Four 2 mm balls carry each end of a small tilting plate. They run in two facing V-grooves, both with a 7 mm radius about a horizontal axis, on the side below it. Left loose, they would bunch together. Design the part that keeps them apart.

- The grooved faces are 0.8 mm apart.
- They end 4.5 mm below the axis, and both flanks must carry every ball at all times.
- One face turns ±4°, and the balls roll half as far.
- Below is a fixed floor, 9.8 mm under the axis; the space is 19.4 mm wide. Above, another part passes 2 mm below the axis.
- The part must not wander out along the grooves over many small movements.
- The balls should stand as wide apart as the grooves allow.
- Greased, hand-moved; 240 a year.

Only 0.8 mm separates the faces, so the cage is a flat sheet of stainless 304, 0.5 mm thick and laser cut, with 0.15 mm on each side.

The balls sit at 11° and 33° either side of straight down. Rolling adds 2°. At 35° the upper flank touches 6.3 × cos 35° = 5.16 mm below the axis, well inside the faces, which end at 4.5 mm. The 2.2 mm holes leave 0.1 mm around each ball and a web of 0.47 mm between neighbours.

The outline is 13 × 5.8 mm, with its upper edge hollowed to a 5.1 mm radius, which keeps a 0.8 mm rim over all four holes.

The straight foot limits wandering. It hangs 0.4 mm above the floor. At the working 2° its corners drop 0.2 mm and stay free; at about 4° one of them touches and stops the cage.

That stop, not the rolling, sets how wide the balls can stand. If the cage has wandered 4° one way while the plate stands at 4° the other way, an outer ball lies 8° further along the plate's groove. With holes at 13° and 39° that would be 39 + 8 = 47°. The ball's upper flank would have to touch 6.3 × cos 47° = 4.3 mm below the axis, 0.2 mm beyond the end of the face. The play in the holes adds up to 2.5°: the floor can lift the cage by 0.08 mm, which delays the stop by 0.9°, and the cage on its balls and the ball in its hole can each shift 0.1 mm along the groove, 0.8° apiece. From 33° the outer ball reaches 33 + 8 + 2.5 = 43.5° at most and touches at 4.57 mm, inside the face by 0.07 mm, so the balls stand no wider.

The part in build123d (millimetres):

```python
"""Arc cage. The grooves' axis is the z axis here, and y points up; FIBRE_Z is the height of that axis on the scale of CAGE_Z. The foot meets the floor and so limits creep."""

from math import cos, radians, sin
from build123d import *

FIBRE_Z = 24
ARC_R = 7
ARC_BALL_D = 2
ARC_ANGLES = (-33, -11, 11, 33)  # keeps the outer balls in the turned plate's groove until the foot stops the cage
CAGE_T, CAGE_W, CAGE_Z, CAGE_RIM = 0.5, 13, (14.6, 20.4), 0.8


def turned(x, y, angle):
    a = radians(angle)
    return x * cos(a) - y * sin(a), x * sin(a) + y * cos(a)


ARC_BALLS = [turned(0, -ARC_R, angle) for angle in ARC_ANGLES]

with BuildPart() as part:
    with BuildSketch():
        with Locations((0, sum(CAGE_Z) / 2 - FIBRE_Z)):
            RectangleRounded(CAGE_W, CAGE_Z[1] - CAGE_Z[0], 0.5)
        Circle(ARC_R - ARC_BALL_D / 2 - CAGE_RIM - 0.1, mode=Mode.SUBTRACT)
        with Locations(*ARC_BALLS):
            Circle(ARC_BALL_D / 2 + 0.1, mode=Mode.SUBTRACT)
    extrude(amount=CAGE_T)

result = part.part
```
